A hand valve on the glove shuts the air to one finger. You design its body; the plug is settled.

Datum: where the plug's axis crosses the air passage, z up. The plug is an acetal cone, 7.1 mm thick at z = 0, wider upward by 1 degree a side. It seals between z = -3 and 3 and has a 1.9 mm cross hole. Its hub, 10 mm across, rests at z = 6.5. Under the hub are two opposite lugs, 40 degrees wide, 1.4 mm deep and out to a radius of 4.85; they stand square to the cross hole, and must turn through 90 degrees between stops, anticlockwise from open to shut as seen from above. A rim of 8.4 mm, flared hot once the plug is in, holds it from below at z = -4.6.

Soft tubes, 3 mm bore and 6 outside, join front and rear, and carry the valve. A box wall, 1.6 mm thick, has its face 6 mm behind the plug's axis and clamps the rear tube there. Neighbouring valves are 15 mm apart. Pressure is 105 kPa. 150,000 per year.

The seal comes from the fit, with no gasket. The seat is 7.0 mm at the passage with the same 1 degree taper, so the plug is 0.1 mm tight. PP yields enough to follow the plug, and acetal turns well in it with a little grease. One polished pin forms the whole seat, so no parting line crosses the sealing band. Above the band the bore is 0.2 mm wider a side, which limits the friction.

The body is 11 mm round, which leaves 0.5 mm to the box and a 2 mm wall round the seat. It ends at z = 6.5 and -4.5, between hub and rim. Two notches in the top, 130 degrees wide and 1.6 mm deep, give the 40 degree lugs their 90 degrees.

The barbs' shoulders are 5.6 mm from the axis. Each shank is 3.5 mm thick and 2.75 long, so it backs the tube across the full box wall. Two slides core the ports, 1.9 mm at the seat and 2.1 at the tips.

The model, in OpenSCAD:

```openscad
// Valve body.

$fn = 96;
eps = 0.01;

BARB_L = 5.5;
BARB_D = 4.1;
BARB_SHANK_D = 3.5;
BARB_TIP_D = 2.8;
BARB_BORE = 2.1;
STUB_D = 6;
VALVE_D = 11;
VALVE_TOP = 6.5;
VALVE_BOTTOM = -4.5;
VALVE_STUB = 5.6;
VALVE_PAD = [3, 0.5, 4];  // on each side of the body
PLUG_D = 7;
VALVE_DRAFT = 1;
SEAL_H = 6;
VALVE_RELIEF = 0.2;
PORT_D = 1.9;
LUG_H = 1.6;
LUG_ANGLE = 40;
VALVE_TURN = 90;
BARB = [
    [0, BARB_SHANK_D / 2],
    [BARB_L / 2, BARB_SHANK_D / 2],
    [BARB_L / 2, BARB_D / 2],
    [BARB_L, BARB_TIP_D / 2]
];
VALVE_PORT = [
    [1, PORT_D / 2],
    [VALVE_STUB + BARB_L, BARB_BORE / 2],
    [VALVE_STUB + BARB_L + eps, BARB_BORE / 2]
];

function seat_radius(z) = PLUG_D / 2 + z * tan(VALVE_DRAFT);

function body_radius(z) = VALVE_D / 2 - abs(z) * tan(VALVE_DRAFT);

// A solid of revolution about Z from [z, radius], closed on the axis at both ends.
module make_turned(profile) {
    rotate_extrude()
        polygon(concat(
            [[0, profile[0][0]]],
            [for (p = profile) [p[1], p[0]]],
            [[0, profile[len(profile) - 1][0]]]
        ));
}

// A barb along X with its shoulder at x = 0, on a stub of that length.
module make_barb(stub) {
    rotate([0, 90, 0])
        make_turned(concat([[-stub, STUB_D / 2], [0, STUB_D / 2]], BARB));
}

// The tapered seat, relieved above the band that seals.
module make_valve_bore() {
    seal = SEAL_H / 2;
    bottom = VALVE_BOTTOM - eps;
    top = VALVE_TOP + eps;
    make_turned([
        [bottom, seat_radius(bottom)],
        [seal, seat_radius(seal)],
        [seal + 0.6, seat_radius(seal) + VALVE_RELIEF],
        [top, seat_radius(top) + VALVE_RELIEF]
    ]);
}

// Two opposite stretches of the valve's rim, from the hub's underside down; they begin at the open plug's lugs.
module rim_sectors(angle, inner, outer, depth) {
    for (start = [90, 270])
        rotate([0, 0, start - LUG_ANGLE / 2])
            rotate_extrude(angle = angle)
                translate([inner, VALVE_TOP - depth])
                    square([outer - inner, depth + eps]);
}

difference() {
    union() {
        make_turned([for (z = [VALVE_BOTTOM, 0, VALVE_TOP]) [z, body_radius(z)]]);
        cube([VALVE_PAD[0], VALVE_D + 2 * VALVE_PAD[1], VALVE_PAD[2]], center = true);
        for (side = [0, 180])
            rotate([0, 0, side])
                translate([VALVE_STUB, 0, 0])
                    make_barb(VALVE_STUB);
    }
    make_valve_bore();
    for (side = [0, 180])
        rotate([0, 0, side])
            rotate([0, 90, 0])
                make_turned(VALVE_PORT);
    rim_sectors(LUG_ANGLE + VALVE_TURN, 1, VALVE_D, LUG_H);  // the plug's lugs run in them from open to shut
}
```
